- Covers the welded seam where a filling hopper stands on a pressure vessel.
- Both are round, 1,360 mm outside. The vessel's wall is 12 mm, the hopper's 4 mm.
- Datum: the seam. A bracket on the vessel begins 65 mm below it; the hopper's lid rim begins 190 mm above it.
- The pressure space ends below the seam, so the band carries no pressure. It meets only knocks from big bags and falling mix.
- Radiant heat, dust and hosing. Nothing should lodge behind it.
- Yearly need: 20.

No load sizes this band; the fit does. Two rolled shells of this diameter never match exactly, and a stiff finished hoop would either not go on or stand off. So it is a flat strip, cut and rolled, pulled tight round both shells, and only then closed by its own seam. The outside of the shells' seam must be ground flush first, or the strip rides on the bead, a millimetre or more off the shells. Ground flush, it leaves about 0.1 mm behind the strip, and a little more where the shells differ. The finest grains of a gunning mix are smaller than that, so the gap alone does not keep them out: the band's top edge must be welded to the hopper all round. The lower edge must be closed too: left open, a gap of 0.1 mm draws hosing water up by nearly 150 mm, three times the strip's height would allow, and holds it there with the fines it carries. A bead of heat-proof silicone all round closes it, laid after painting and with the gap dry, and spares the vessel's wall a weld.

The strip is 50 mm high and sits 25 mm either side of the seam. That covers the weld and stays 40 mm clear of the bracket below. It is 4 mm thick, like the hopper it is welded to, so both take the same weld heat. Mild steel S235 is enough and rolls easily. The strip is about 4,286 mm long at mid-thickness, trimmed on the job.

The model, in FreeCAD:

```python
"""Vessel band."""

import FreeCAD as App
import Part
from FreeCAD import Vector

WELD_GAP = 0.1  # round a piece that is welded into another
VESSEL_R = 680
HOPPER_T = 4
BAND_H = 50


def ring(outside, bore, height):
    return Part.makeCylinder(outside / 2, height).cut(Part.makeCylinder(bore / 2, height))


def make_vessel_band():
    """Covers the seam between the shell and the hopper. It is pulled tight round them before its own seam is closed. z = 0 is its lower edge, 25 below the seam that it covers."""
    return ring(2 * (VESSEL_R + WELD_GAP + HOPPER_T), 2 * (VESSEL_R + WELD_GAP), BAND_H)


result = make_vessel_band()
Part.show(result)
```
